- Covers one end face of a wound stator and guides the coil ends. Heights count from that face.
- Stack face: 92.2 mm outside, 51.5 mm bore, 12 teeth 7 mm wide with slots between. Three 1.9 mm holes on an 87.5 mm circle, behind teeth.
- Slot liners stand 3 mm proud of the face.
- One coil per tooth, 0.92 mm wire over the enamel, between radii 29 and 40 mm.
- Housing bore over it: 90 mm at the front end, 92 mm at the rear. Rotor: 50 mm.
- Free height: 12 mm outside a radius of 36 mm.
- 400 V drive, winding at 145 °C, winding tension, then impregnation.
- Two per motor, 16,000 a year.

It has to stay stiff under wire tension and insulate at 145 °C, so I mould it in PPS with 40 % glass.

The base is 3 mm thick, as high as the liners, and has the outline of the stack's teeth and yoke. On each tooth a bevelled crown rises 1 mm more and carries the wire clear of the liners' edges. Twelve fences, 5 mm high, keep the wire off the rotor. A continuous rim, 6 mm high, keeps it off the housing. The thickest part of a coil still stands about 0.7 mm over that rim.

Outside it is 89.4 mm, 0.3 clear of the narrower bore all round. Three 1.6 mm pegs locate it. A flat on the outside takes the gate, so that its stub doesn't touch the housing. Fences and rim have 1° of draft.

The part in CadQuery (millimetres):

```python
"""End insulator."""

import math
import cadquery as cq

STATOR_BORE = 51.5
SLOTS = 12
TOOTH, SLOT_MOUTH, SLOT_NECK, SLOT_TOP, SLOT_FLOOR, SLOT_R, SHOE_R = 7, 3, 26.8, 28.2, 41.7, 1, 0.6
PEG_PCD = 87.5
PEG_D = 1.6
PEG_L = 1.7
PEGS = 3
PEG_TURN = 60
COIL_FROM = 29
COIL_TO = 40
LINER_T, LINER_CUFF = 0.25, 3
CAP_OD, CAP_ID, CAP_CROWN, CAP_DRAFT, CAP_FLAT = 89.4, 52, 1, 1, 44.3
CAP_TIP_R, CAP_TIP_W, CAP_TIP_H, CAP_RIM_R, CAP_RIM_H, CAP_FENCE = 26.1, 9.6, 5, 42.6, 6, 1.6


def slope(degrees):
    return math.tan(math.radians(degrees))


def slot_half_width(x):
    """Between two teeth with parallel flanks, at x along the slot's middle."""
    half = 180 / SLOTS
    return x * slope(half) - TOOTH / 2 / math.cos(math.radians(half))


def slot_corners():
    side = [(STATOR_BORE / 2 - 1, SLOT_MOUTH / 2), (SLOT_NECK, SLOT_MOUTH / 2), (SLOT_TOP, slot_half_width(SLOT_TOP)), (SLOT_FLOOR, slot_half_width(SLOT_FLOOR))]
    return [(x, -y) for x, y in side] + side[::-1]


slot = (
    cq.Workplane("XY")
    .polyline(slot_corners())
    .close()
    .extrude(LINER_CUFF)
    .edges("|Z")
    .edges(">>X[-2]")
    .fillet(SHOE_R)
    .edges("|Z")
    .edges(">X")
    .fillet(SLOT_R)
)
slots = cq.Workplane("XY").polarArray(0, 180 / SLOTS, 360, SLOTS).eachpoint(lambda loc: slot.val().moved(loc))

# it covers teeth, shoes and yoke, as high as the liners' cuffs
cap = cq.Workplane("XY").circle(CAP_OD / 2).circle(CAP_ID / 2).extrude(LINER_CUFF).cut(slots)

# a flat keeps the gate's vestige off the housing
flat = cq.Workplane("XY").box(CAP_OD, CAP_FENCE, LINER_CUFF, centered=(True, False, False)).translate((0, CAP_FLAT, 0))

# crowns that carry the wire clear of the cuffs
crowns = (
    cq.Workplane("XY", origin=(0, 0, LINER_CUFF))
    .polarArray((COIL_FROM + COIL_TO) / 2, 0, 360, SLOTS)
    .rect(COIL_TO - COIL_FROM + CAP_CROWN, TOOTH - LINER_T)
    .extrude(CAP_CROWN, taper=35)
)

# fences that keep the coil ends off rotor and housing
shoe = [(CAP_TIP_R, CAP_TIP_W / 2), (CAP_TIP_R + CAP_FENCE / 2, CAP_TIP_W / 2), (CAP_TIP_R + 2, TOOTH / 2 - 0.1)]
fence = (
    cq.Workplane("XY", origin=(0, 0, LINER_CUFF))
    .polyline([(x, -y) for x, y in shoe] + shoe[::-1])
    .close()
    .extrude(CAP_TIP_H, taper=CAP_DRAFT)
)
fences = cq.Workplane("XY").polarArray(0, 0, 360, SLOTS).eachpoint(lambda loc: fence.val().moved(loc))

lean, rim, top = CAP_RIM_H * slope(CAP_DRAFT), CAP_RIM_R, LINER_CUFF + CAP_RIM_H
rim_fence = (
    cq.Workplane("XZ")
    .polyline([(rim, LINER_CUFF), (rim + CAP_FENCE, LINER_CUFF), (rim + CAP_FENCE - lean, top), (rim + lean, top)])
    .close()
    .revolve(360, (0, 0), (0, 1))
)

pegs = cq.Workplane("XY").polarArray(PEG_PCD / 2, PEG_TURN, 360, PEGS).circle(PEG_D / 2).extrude(-PEG_L)

result = cap.cut(flat).union(crowns).union(fences).union(rim_fence).union(pegs)
```
